An ultrasonic ranger on a classroom robot is held by a flat upright. The part wanted here is the base under that upright. It either stands loose on a table or is fixed on a small servo that pans it.

Requirements, measured from the axis of the clamping screw:
- The upright is 3 mm thick, centred on the screw. It has two tabs 4 mm wide and 2.6 long, 7 mm to either side.
- An M3 screw enters from below, with a flat head 6 mm across and 0.8 thick, and pulls the upright down with 50 N.
- The servo's axis is 9 mm in front. Its horn has a hub just under 7 mm across, and two arms with screws up to 2.5 mm thick, anywhere from 16 to 22 mm apart.
- Nothing may stand out below.
- Pupils assemble it by hand, repeatedly. It is used indoors and wiped damp.
- Quantity: 2,000 a year.

Everything here is a hole in a flat plate, except the sunken screw head. So it is laser-cut from 3 mm acrylic and then counterbored from below on the mill. The counterbore is 6.5 mm across and 1 deep, which hides the 0.8 mm head and leaves 2 mm of sheet under it. The clamp's 50 N puts under 3 MPa on that seat.

The plate is 34 × 19 mm with R1.5 corners. It reaches only 4.5 mm behind the screw and 14.5 in front, because the servo horn needs its room in front. The tab slots are 4.4 × 3.4 mm, 0.4 larger than the tabs each way, so they go in by hand. Sheet thicker than the 2.6 mm tabs keeps them from standing out below.

A 7 mm hole clears the horn's hub, and two 6 × 2.6 slots accept its different screw spacings. The tab slots have corners rounded to R0.5, because square ones are where a crack would start if the upright were forced, and pupils will force it sooner or later. With 0.2 mm of play on each side, a centred tab still clears the rounded corners by about 0.08 mm.

CAD program (FreeCAD, mm):

```python
"""Sensor foot. The origin is the screw hole, in the underside."""

import FreeCAD as App
import Part
from FreeCAD import Vector

SHEET = 3
M3_CLEAR = 3.4
WINDOW_R = 0.5  # acrylic cracks from sharp inside corners
HOLDER_SHEET = SHEET
TENON_W, TENON_PITCH, TENON_PLAY = 4, 14, 0.4  # two tabs in the foot
FOOT_L, FOOT_W, FOOT_R, UPRIGHT_INSET = 34, 19, 1.5, 4.5
HORN_Y, HORN_HOLE, HORN_SLOT, HORN_SLOT_PITCH = 9, 7, (6, 2.6), 19  # takes a 9 g servo's two-armed horn
COUNTERBORE_D, COUNTERBORE_DEPTH = 6.5, 1  # sinks the head, so that the foot stands flat


def rounded_plate(x, y, length, width, radius):
    """A plate centred on x, y, with rounded upright edges."""
    plate = Part.makeBox(length, width, HOLDER_SHEET, Vector(x - length / 2, y - width / 2, 0))
    upright = [e for e in plate.Edges if e.BoundBox.ZLength > HOLDER_SHEET / 2]
    return plate.makeFillet(radius, upright)


def slot(x, y, length, width):
    """A round-ended slot along x, centred on x, y."""
    r = width / 2
    h = length / 2 - r
    a, b = Vector(x - h, y - r, 0), Vector(x + h, y - r, 0)
    c, d = Vector(x + h, y + r, 0), Vector(x - h, y + r, 0)
    outline = Part.Wire([
        Part.LineSegment(a, b).toShape(),
        Part.Arc(b, Vector(x + h + r, y, 0), c).toShape(),
        Part.LineSegment(c, d).toShape(),
        Part.Arc(d, Vector(x - h - r, y, 0), a).toShape(),
    ])
    return Part.Face(outline).extrude(Vector(0, 0, HOLDER_SHEET))


foot = rounded_plate(0, FOOT_W / 2 - UPRIGHT_INSET, FOOT_L, FOOT_W, FOOT_R)

cuts = []
for side in (-1, 1):
    cuts.append(rounded_plate(side * TENON_PITCH / 2, 0, TENON_W + TENON_PLAY, HOLDER_SHEET + TENON_PLAY, WINDOW_R))
    cuts.append(slot(side * HORN_SLOT_PITCH / 2, HORN_Y, *HORN_SLOT))
cuts.append(Part.makeCylinder(HORN_HOLE / 2, HOLDER_SHEET, Vector(0, HORN_Y, 0)))
cuts.append(Part.makeCylinder(M3_CLEAR / 2, HOLDER_SHEET))
cuts.append(Part.makeCylinder(COUNTERBORE_D / 2, COUNTERBORE_DEPTH))
for tool in cuts:
    foot = foot.cut(tool)

result = foot.removeSplitter()
Part.show(result)
```
